The barrel of an electric cylinder guides a piston and stops it turning. 144 a year.

From the rear end face, its bore holds in this order:
- a bearing block, 49.95 mm in diameter, 20 mm deep;
- a 6 mm buffer and 3 mm of free travel;
- the parked carriage: a 48 mm nut plate 10 mm long, then a 50 mm piston with a grease groove 36 mm from its rear;
- 400 mm of stroke;
- 3 mm of free travel, a 6 mm buffer and a cap's 49.95 mm spigot, 5 mm long.

The piston slides on PTFE bands of 49.9 mm. Two opposite keys, 7.7 mm wide, reach a radius of 27.7 mm and pass on up to 9.6 Nm. Housing and cap fasten with M6 screws on a 46 mm square, 14 mm deep at the rear, where they pull with 5.4 kN. The piston is greased from outside when parked, through an M6 nipple, and the air behind it must escape through an M5 breather.

The contents add up to the length: 20 + 9 + 60 + 400 + 9 + 5 = 503 mm. Two straight grooves that long would be slow to cut, so the section is extruded in 6063-T6, and bore, grooves and screw ports come with it.

The outside is 62 mm square around a 50 mm bore, with 6 mm of wall at the flats. The grooves are 8 mm wide and 3 mm deep, which leaves 3 mm behind them and 0.3 mm of play for the keys. Two shallow flutes run along each face.

After sawing, the ends are milled square and the four ports are tapped M6, 18 mm deep. At 5.4 kN each rear screw pulls 1.35 kN. An extruded bore scatters by some 0.4 mm, so the die makes it 49.4 mm, and it is honed to 50 mm for the bands and both spigots.

The grease nipple's hole sits at 20 + 9 + 10 + 36 = 75 mm, over the parked groove. The breather is at 34 mm, beside the nut plate, where the piston doesn't cover it in its normal stroke. Both holes are tapped through the 6 mm wall, M6 and M5; the program draws them at the threads' outer diameter.

The part in CadQuery (millimetres):

```python
"""Barrel."""

import cadquery as cq

YOKE_HEIGHT = 40
BELT_COVER, HOUSING = 38, 30
HOUSING_Z = YOKE_HEIGHT + BELT_COVER
BARREL_Z = HOUSING_Z + HOUSING
BARREL, BARREL_LENGTH, BARREL_CORNER, BARREL_BORE, BARREL_BOLTS = 62, 503, 4, 50, 46
FLUTE, FLUTE_DEPTH, FLUTE_PITCH = 2.5, 1.5, 27
KEYWAY = 8
KEYWAY_DEPTH = 3
BARREL_THREAD = 18
BEARING_WIDTH = 10
CARRIER_LIP = 4
CARRIER_SHOULDER = 4
CARRIER_Z = BARREL_Z - CARRIER_LIP
CARRIER_LENGTH = 2 * BEARING_WIDTH + CARRIER_SHOULDER
BUFFER = 6
OVERRUN = 3
NUT_Z = CARRIER_Z + CARRIER_LENGTH + BUFFER + OVERRUN
NUT_PLATE = 10
PISTON_Z = NUT_Z + NUT_PLATE
GREASE_Z = 36
NIPPLE_Z, BREATHER_Z = PISTON_Z + GREASE_Z - BARREL_Z, NUT_Z + NUT_PLATE / 2 - BARREL_Z


def holes(d, length, z=0):
    return (
        cq.Workplane("XY", origin=(0, 0, z))
        .rarray(BARREL_BOLTS, BARREL_BOLTS, 2, 2)
        .circle(d / 2)
        .extrude(length)
    )


def barrel_extrusion(bore=BARREL_BORE):
    """The extrusion, with its bore as honed: two flutes in each face, a keyway on each side of the bore, four screw ports."""
    body = cq.Workplane("XY").rect(BARREL, BARREL).extrude(BARREL_LENGTH).edges("|Z").fillet(BARREL_CORNER)
    flutes = (
        cq.Workplane("XY")
        .rarray(BARREL, FLUTE_PITCH, 2, 2)
        .rect(2 * FLUTE_DEPTH, FLUTE)
        .extrude(BARREL_LENGTH)
        .edges("|Z")
        .fillet(0.5)
    )
    keyway = (
        cq.Workplane("XY")
        .rect(BARREL_BORE + 2 * KEYWAY_DEPTH, KEYWAY)
        .extrude(BARREL_LENGTH)
        .edges("|Z")
        .fillet(0.5)
    )
    return (
        body.cut(flutes)
        .cut(flutes.rotate((0, 0, 0), (0, 0, 1), 90))
        .cut(cq.Workplane("XY").circle(bore / 2).extrude(BARREL_LENGTH))
        .cut(keyway)
        .cut(holes(5, BARREL_LENGTH))
    )


part = barrel_extrusion()
for z in (0, BARREL_LENGTH - BARREL_THREAD):
    part = part.cut(holes(6, BARREL_THREAD, z))
for z, d in ((NIPPLE_Z, 6), (BREATHER_Z, 5)):
    part = part.cut(cq.Workplane("XZ", origin=(0, 0, z)).circle(d / 2).extrude(BARREL))

result = part
```
